The rear of a rover's wheel motor lies in an open 50 mm bore. This part closes the bore against sand and lets the motor's lead out. Four are needed a year.

- It sits on the flat face of a 24 mm thick mount, which has four 4.5 mm holes on a 58 mm circle, at 0° and every 90°. M4 threads lie beyond the mount.
- The motor's rear is 5 mm inside that face.
- The lead leaves on the axis through a standard split gland: M20 × 1.5, thread 8 mm long, hexagon 24 mm across flats.
- Fork plates on two sides leave a space 70 mm wide, centred on the axis.
- No load but the screws' clamping and tugs on the lead.

A flat disc is enough. I cut it by laser from 4 mm 6061, then drill it, tap the centre M20 × 1.5 and anodise it.

The gland decides the thickness. Its thread is 8 mm long, so 4 mm comes through the disc and stops 1 mm short of the motor. A 3 mm disc would let the gland touch the motor. Four millimetres also gives 2.7 turns of thread, which is enough for a cable gland.

The diameter is 68 mm, so it passes between the fork plates with 1 mm to spare on each side. That leaves 2.75 mm of rim outside the 4.5 mm screw holes. Long M4 screws go through disc and mount into the threads beyond, so the cap needs no fasteners of its own.

The model, in build123d:

```python
"""Motor cap."""

import math
from build123d import *

PLATE = 4
CLEAR = {3: 3.4, 4: 4.5, 5: 5.5, 6: 6.6, 8: 8.4}
GLAND = 20


def ring(radius, count, start=0):
    """Points evenly spaced on a circle."""
    return [polar(radius, start + 360 * k / count) for k in range(count)]


def polar(radius, degrees):
    return radius * math.cos(math.radians(degrees)), radius * math.sin(math.radians(degrees))


MOUNT_SCREWS = ring(29, 4)
CAP_D = 68
DOWN = (Align.CENTER, Align.CENTER, Align.MAX)


def top(z):
    return Plane.XY.offset(z)


def slab(outline, low, high, mode=Mode.ADD, on=Plane.XY):
    """Extrudes an outline between two heights."""
    extrude(on.offset(low) * outline, amount=high - low, dir=on.z_dir, mode=mode)


def holes(on, points, d, depth, mouth=0):
    """Flat-bottomed holes into a face; mouth is the diameter of a 90 degree countersink or lead-in."""
    with Locations(on), Locations(*points):
        Cylinder(d / 2, depth, align=DOWN, mode=Mode.SUBTRACT)
        if mouth:
            Cone(d / 2, mouth / 2, (mouth - d) / 2, align=DOWN, mode=Mode.SUBTRACT)


def plate(outline, thickness, *patterns):
    """A flat piece with patterns (diameter, points) of through holes."""
    with BuildPart() as part:
        slab(outline, 0, thickness)
        for d, points in patterns:
            holes(top(thickness), points, d, thickness)
    return part.part


def disc(d):
    with BuildSketch() as sketch:
        Circle(d / 2)
    return sketch.sketch


result = plate(disc(CAP_D), PLATE, (CLEAR[4], MOUNT_SCREWS), (GLAND, [(0, 0)]))
```
